A plastic crate, 400 x 300 mm and 120 high, rides on a picking robot and is changed by hand many times a day. You're designing what it stands on.

Take the crate's centre as datum, x to the right and y forward. Four steel legs, 20 mm square, come up from below with their centres at (±165,±130) mm; they are part of the same welded stand. Fruit loads the crate with up to 80 N, and the crate adds 8. It must not slide off when the robot brakes or crosses a joint in the floor, yet one person has to lift it out with little effort.

A 93 mm hose leaves the crate's right wall at y=-25, with its centre 61 mm above the crate's underside. Keep clear of it. Water drips on everything. We build ten robots a year.

The crate has a stiff floor of its own and needs support only round its edge. So the tray is a flat frame of 2 mm DC01 with an opening of 280 x 220 mm. That takes off nearly 1 kg and lets water through. The frame is 57 mm wide at the sides and 37 at front and rear, enough to cover the tops of all four legs, to which it is welded.

Eight tabs, 22 mm wide, are bent up near the corners, two on each side. They stand 18 mm high, with 2 mm of play to the crate, so it can't slide but needs only a short lift. On the right they stand at y=±125, far from the hose.

Laser and press brake make it without tooling. It is too large to tumble, so its edges are brushed by hand before welding, and the finished stand is powder-coated.

The model, in CadQuery:

```python
"""Tray."""

import cadquery as cq

CRATE = (400, 300, 120)
STAND_X = 165
STAND_Y = 130
TRAY_T = 2
TAB_X = 172


def folded(plane, origin, w, t, r):
    """The section of a sheet t thick, 2 * w wide outside, with both ends turned up at inside radius r."""
    bend = r + t
    return (
        cq.Workplane(plane, origin=origin)
        .moveTo(-w, 18)
        .lineTo(-w, r)
        .tangentArcPoint((-w + bend, -t), relative=False)
        .lineTo(w - bend, -t)
        .tangentArcPoint((w, r), relative=False)
        .lineTo(w, 18)
        .lineTo(w - t, 18)
        .lineTo(w - t, r)
        .tangentArcPoint((w - bend, 0), relative=False)
        .lineTo(-w + bend, 0)
        .tangentArcPoint((-w + t, r), relative=False)
        .lineTo(-w + t, 18)
        .close()
    )


def make_tray():
    """A sheet frame under the crate, with two tabs turned up at each side; z = 0 is its upper face."""
    x, y, t = CRATE[0] / 2 + TRAY_T, CRATE[1] / 2 + TRAY_T, TRAY_T
    tray = cq.Workplane("XY").rect(2 * x - 10, 2 * y - 10).extrude(-t).edges("|Z").fillet(6)
    opening = cq.Workplane("XY").rect(2 * STAND_X - 50, 2 * STAND_Y - 40).extrude(-t).edges("|Z").fillet(15)
    tray = tray.cut(opening)
    for s in (-1, 1):
        tray = tray.union(folded("YZ", (s * TAB_X, 0, 0), y + t, t, t).extrude(11, both=True))
        tray = tray.union(folded("XZ", (0, s * (STAND_Y - 5), 0), x + t, t, t).extrude(11, both=True))
    return tray


result = make_tray()
```
